The cam turns a hand lever's swing into the force that plugs and unplugs a disk drive, by bearing on the edges of a steel bay wall. Datum: the upright 4 mm pin that it shares with the lever; x rearward, y left, lever shut.

- Bay wall: inner face at y −11, 2 mm thick, front edge at x −2.2. A slot 12 mm high begins at x −0.2 and is 8 mm long.
- Opening by 35° (anticlockwise from above) must free the slot and push on the front edge. Travel at least 3.5 mm each way.
- Load: 200 N at the wall, either way.
- Lever: a pocket 11.4 mm high, with an end wall at y 8 and a floor slanting from (−9.7, 8) to (−6.7, −10). The cam must not turn in it.
- A spring coil 7 mm high and 6.5 mm across sits round the pin, inside the cam.
- 500 swaps, indoors; 200,000 a year.

The teeth rub on sheared steel edges, so they are steel too: DC01 sheet of 1.2 mm, stamped in a progressive die, tumbled and zinc plated. Two prongs bent up from a web straddle the spring, with 7.2 mm between them. Their long front edges lie along the pocket's slanted floor and key the cam to the lever.

The rear teeth reach 12.5 mm from the pin, 1.5 mm into the wall. They draw in by about 12 x sin 23.5° = 4.8 mm. The front teeth swing out as the lever opens and push the tray about 4 mm. They hold the edge by about 0.3 mm at first and at most 0.6 mm, so the push outward must be tested.

A front tooth is the weakest, 2.0 mm wide at its root. With the load shared, 100 N x 0.8 mm over 0.8 mm³ gives 100 MPa. If one prong takes all 200 N, it sees 200 MPa, and soft steel may yield. I accept that for the rare stuck drive.

CAD program (CadQuery, mm):

```python
"""Cam. x runs rearward and y left, as in the brief, but the origin is the tray's, at its underside: the pin's axis stands at pivot."""

import cadquery as cq

height, plate_depth = 27, 20  # the tray's height, and half the width along x of the blocks below
mid = height / 2
pin_d = 4
pin_bore = pin_d + 0.2
pivot = (2.5, -43)
cam_seat = [(-7.2, -35), (-4.2, -53)]
cam_sheet, cam_r, cam_h = 1.21, 1, 9.6
cam_web_x, cam_web_y = (-6.7, 0.5), cam_seat[0][1] - 0.1
cam_root = cam_web_y - cam_sheet - cam_r
cam_plate = [(cam_web_x[0], cam_root), (-3.9, -53.7, 0.5), (-2.6, -53.7, 0.5), (-2.1, -52.5, 0.5), (2.4, -53.6, 0.5), (2.4, -55.5, 0.5),
             (3.7, -55.5, 0.6), (6.7, -51.5, 2), (6.7, cam_root - 1.5, 4), (cam_web_x[1], cam_root - 1.5, 0.6), (cam_web_x[1], cam_root)]
bezel_y = 54.3


def upright(points):
    """An outline in plan, through the tray's whole height, whose corners may have a radius as third number."""
    body = cq.Workplane("XY").polyline([p[:2] for p in points]).close().extrude(height)
    for x, y, radius in (p for p in points if len(p) == 3):
        body = body.edges(cq.selectors.NearestToPointSelector((x, y, mid))).fillet(radius)
    return body


def block(y, h, radius):
    """A long block that ends at y, with its two edges there rounded."""
    return (
        cq.Workplane("XY", origin=(0, y - bezel_y, mid))
        .box(2 * plate_depth, 2 * bezel_y, h)
        .edges(">Y and |X")
        .fillet(radius)
    )


channel = block(cam_web_y, cam_h, cam_r + cam_sheet).cut(
    block(cam_web_y - cam_sheet, cam_h - 2 * cam_sheet, cam_r)
)
plan = upright([*cam_plate, (cam_web_x[1], cam_web_y), (cam_web_x[0], cam_web_y)])
pin = cq.Workplane("XY").center(*pivot).circle(pin_bore / 2).extrude(height)

result = channel.intersect(plan).cut(pin)
```
